Two separate cabinets flank the bay of a pallet stacker. Design the panel that joins them at the rear, keeps them square and closes the bay behind the pallets.

Take x from the middle of the bay and z from the floor, in mm. The cabinets' flat rear faces run from x 420 to 723 on both sides and end at z 955. They have M10 threads at x ±465 and ±560, z 160, 480 and 800. Cables leave each cabinet at x ±530, z 905 through a rubber grommet 34 across. On the right an isolator's plate begins at x 628.

Two channels, 100 high, will be welded across the panel's back, centred on z 60 and 905. Under full load each lift tilts its cabinet toward the bay with about 290 Nm. The site is a dry hall, and the yearly need is 150.

The panel works in its own plane: it stops the cabinets from leaning toward each other. A flat 3 mm S235 sheet does that, with the two channels to keep it from buckling. It needs no bends, only laser cutting, and is powder coated once the channels are welded on.

It is 1,200 mm wide, so it laps 180 mm over each cabinet. That takes both columns of bolts and still ends 28 mm short of the isolator. It stands from z 6 to 955, off the floor and level with the cabinets.

Twelve 11 mm holes take the M10 bolts. The rows are 640 mm apart from lowest to highest, so 290 Nm puts only about 290 / 0.64 = 450 N on the outer rows. The cable openings are 44 mm across, 5 mm clear of the grommets all round.

The model, in CadQuery:

```python
"""Rear wall, drawn flat: x from the middle of the bay, y up from the floor (the brief's z); z = 0 is the face that lies on the cabinets, z = -3 the back."""

import cadquery as cq

BAY = 840
CLEAR = {3: 3.4, 4: 4.5, 5: 5.5, 6: 6.6, 8: 9, 10: 11}  # clearance holes
WALL = 3
HEIGHT = 955
BASE_T = 6
DUCT_HOLE, DUCT_D = (110, 905), 30  # cable way into the upper cross member
REAR_W = 1200
REAR_BOLTS = [(x, z) for x in (45, 140) for z in (160, 480, 800)]

wall = (
    cq.Workplane("XY")
    .center(0, (BASE_T + HEIGHT) / 2)
    .rect(REAR_W, HEIGHT - BASE_T)
    .extrude(-WALL)
    .edges("|Z")
    .fillet(2)
)

bolts = (
    cq.Workplane("XY")
    .pushPoints([(side * (BAY / 2 + x), z) for side in (1, -1) for x, z in REAR_BOLTS])
    .circle(CLEAR[10] / 2)
    .extrude(-WALL)
)
ducts = (
    cq.Workplane("XY")
    .pushPoints([(side * (BAY / 2 + DUCT_HOLE[0]), DUCT_HOLE[1]) for side in (1, -1)])
    .circle(DUCT_D / 2 + 7)  # clears the cabinet's grommet
    .extrude(-WALL)
)

result = wall.cut(bolts).cut(ducts)
```
